In a spring-applied holding brake this plate moves 0.2 mm, up to 0.38 when worn. Springs push it against a friction disc; a magnet pulls it back.

All sizes are about the shaft axis, angles from +x. The magnet's pole face is 82.8 in diameter, with its coil between 44 and 65.5; about 1.1 mWb flows from the inner pole through the plate to the outer. Six springs, 6.2 in diameter and 70 N each, press on a 74 circle at 0°, 60° and so on. The disc's lining runs from 60 to 70 in diameter. Three fixed pillars, 6 in diameter, stand on a 77 circle at 30, 150 and 270°, and are all that can take the torque: 6.2 N m, with under 0.2° of play. The shaft is 21 there and the housing's bore is 88. Motor leads pass at the top, 36.7 above the axis and up to 8.6 to each side. Axial room for the plate is 5. Build rate: 6,000 a year.

The plate is part of the magnetic circuit, so it is mild steel, S235. Flux crosses it at the coil's inner edge, through π × 44 × 4.6 = 636 mm². 1.1 mWb there is 1.7 T, near saturation; at 4 mm it would be 2 T and the pull would suffer. So it is 4.6 thick.

The outline is a ring, 86 outside to surround the pillars and clear the housing by 1, and 23 inside to clear the shaft by 1. A channel 22 wide at the top lets the leads by. Its floor is 35.5 from the axis, just outside the lining's 35, so the lining has a full ring to rub on.

Three reamed 6.1 holes slide on the pillars and take the torque. Their 0.1 of play at 38.5 radius is 0.15°. Shared equally, that is about 54 N on each pillar.

It is blanked from 5 mm strip, then ground flat on both faces, because the travel is only 0.2. A nitrocarburised, blackened skin protects it and adds hardly any thickness.

CAD program (build123d, mm):

```python
"""Brake armature."""

import math
from build123d import *

PLATE_D = 86
BRAKE_BORE = 23
ARMATURE_T = 4.6
SPACER_CIRCLE = 77
SPACER_ANGLES = (30, 150, 270)
CHANNEL_W, CHANNEL_FLOOR, CHANNEL_R = 22, 35.5, 3.5
SPACER_D = 6
SPACER_PLAY = 0.1


def polar(radius, angle):
    return radius * math.cos(math.radians(angle)), radius * math.sin(math.radians(angle))


SPACERS = [polar(SPACER_CIRCLE / 2, a) for a in SPACER_ANGLES]


def brake_outline(diameter, bore):
    """A ring with a channel at the top for the motor's leads."""
    with BuildSketch() as shape:
        Circle(diameter / 2)
        Circle(bore / 2, mode=Mode.SUBTRACT)
        with Locations((0, CHANNEL_FLOOR)):
            RectangleRounded(CHANNEL_W, diameter, CHANNEL_R, align=(Align.CENTER, Align.MIN), mode=Mode.SUBTRACT)
    return shape.sketch


with BuildPart() as armature:
    extrude(brake_outline(PLATE_D, BRAKE_BORE), amount=ARMATURE_T)
    with Locations([(x, y, ARMATURE_T) for x, y in SPACERS]):
        Hole((SPACER_D + SPACER_PLAY) / 2)  # reamed: the spacers take the torque here

result = armature.part
```
